A 4.5 kg engine and generator hang below a drone from one carrier on rubber mounts. Positions in mm from the drone's centre:
- Rubber half bushes from both faces, necks 14 mm wide and 1.5 mm long: (±68, -52), (±62, 106).
- Engine below, M5 from above: x = -29 and -1, y = 4 and 40.
- On top, M3: rectifier at x = -44 and -14, y = 0 and 100; ignition unit at (40, -2) and (40, 54); servo bracket at (-2, -56) and (-2, -12). These must come off from above, with no loose nuts underneath.
- Cable bushes: 12 mm at (85, -8) and (16, 4), 14 mm at (13.5, 22).
- A throttle rod swings through at (32, -54) and needs 12 x 18 mm.
- The engine shakes at 117 to 183 Hz; the carrier's own bending should lie above that.
- Room: x ±110, y from -75 to 125.

Everything bolts to one plane, so this is a flat plate. The half bushes' necks meet inside it, which sets 3 mm. In 6061-T6 that also gives the M3 screws six turns of thread, and the eight small holes are tapped directly, with no nuts below.

Laser cutting makes the outline, 206 x 188 mm with 14 mm corners, and the windows and plain holes in one go. The threads are drilled and tapped in a jig.

Four windows with 8 mm corners take out about 49 g. They lie between the fixings. Solid metal runs straight from the engine's holes to the mount at (-62, 106) and, close along a window's edge, to the one at (68, -52). Windows cut the straight lines to the mounts at (-68, -52) and (62, 106), so the load goes round them there. I leave the middle free of windows for stiffness, because the engine shakes at up to 183 Hz. I expect the first bending at about 230 Hz, and a tap test with everything mounted has to confirm it.

CAD program (FreeCAD, mm):

```python
"""Cradle."""

import FreeCAD as App
import Part
from FreeCAD import Vector

CLEAR = {2.5: 2.9, 3: 3.4, 4: 4.5, 5: 5.5}
WAY_D = 12  # cable ways in the plates
ENGINE_AT = (-15, 22, 348)
CRADLE_T = 3
CRADLE_FRONT, CRADLE_BACK, CRADLE_HALF = -68, 120, 103
CRADLE_WINDOWS = [(-84, 44, 20, 110), (22, 84, 52, 44), (-42, -28, 26, 40), (56, -22, 30, 24)]
HANGERS = [(-68, -52), (68, -52), (-62, 106), (62, 106)]
MOUNT_NECK_D = 14
FOOT_SCREWS = [(x, y) for x in (-14, 14) for y in (-18, 18)]
THROTTLE_Y = -66
LEVER_X = 41
LEVER_T = 3
SERVO_Y = ENGINE_AT[1] + THROTTLE_Y
HORN_FACE = 17
SERVO_X = ENGINE_AT[0] + LEVER_X + LEVER_T - HORN_FACE  # the underside of its ears
SERVO_MID = 10
BRACKET_SCREWS = [(-14, -22), (-14, 22)]
RECTIFIER_SCREWS = [(x, y) for x in (-44, -14) for y in (0, 100)]
IGNITION_AT = (40, 26)
IGNITION_SCREWS = [(IGNITION_AT[0], IGNITION_AT[1] + y) for y in (-28, 28)]
HT_WAY, TRIGGER_WAY, LINK_WAY = (85, -8), (16, 4), (32, -54)  # the pickup lead's bush holds it off the generator bell's rim
GEN_WAY, GEN_WAY_D = (13.5, 22), 14


def patch(x0, x1, y0, y1, r):
    box = Part.makeBox(x1 - x0, y1 - y0, CRADLE_T, Vector(x0, y0, 0))
    return box.makeFillet(r, [e for e in box.Edges if e.BoundBox.ZLength > CRADLE_T / 2])


def holes(places, d):
    return [Part.makeCylinder(d / 2, CRADLE_T, Vector(x, y, 0)) for x, y in places]


ENGINE_HOLES = [(ENGINE_AT[0] + x, ENGINE_AT[1] + y) for x, y in FOOT_SCREWS]
BRACKET_AT = (SERVO_X, SERVO_Y + SERVO_MID)
BRACKET_HOLES = [(BRACKET_AT[0] + x, BRACKET_AT[1] + y) for x, y in BRACKET_SCREWS]

cradle = patch(-CRADLE_HALF, CRADLE_HALF, CRADLE_FRONT, CRADLE_BACK, 14)
cuts = [patch(x - w / 2, x + w / 2, y - h / 2, y + h / 2, 8) for x, y, w, h in CRADLE_WINDOWS]
cuts += holes(HANGERS, MOUNT_NECK_D)
cuts += holes(ENGINE_HOLES, CLEAR[5])
cuts += holes(RECTIFIER_SCREWS + IGNITION_SCREWS + BRACKET_HOLES, 3)
cuts += holes([HT_WAY, TRIGGER_WAY], WAY_D)
cuts += holes([GEN_WAY], GEN_WAY_D)
cuts.append(patch(LINK_WAY[0] - 6, LINK_WAY[0] + 6, LINK_WAY[1] - 9, LINK_WAY[1] + 9, 3))

result = cradle.cut(cuts)
Part.show(result)
```
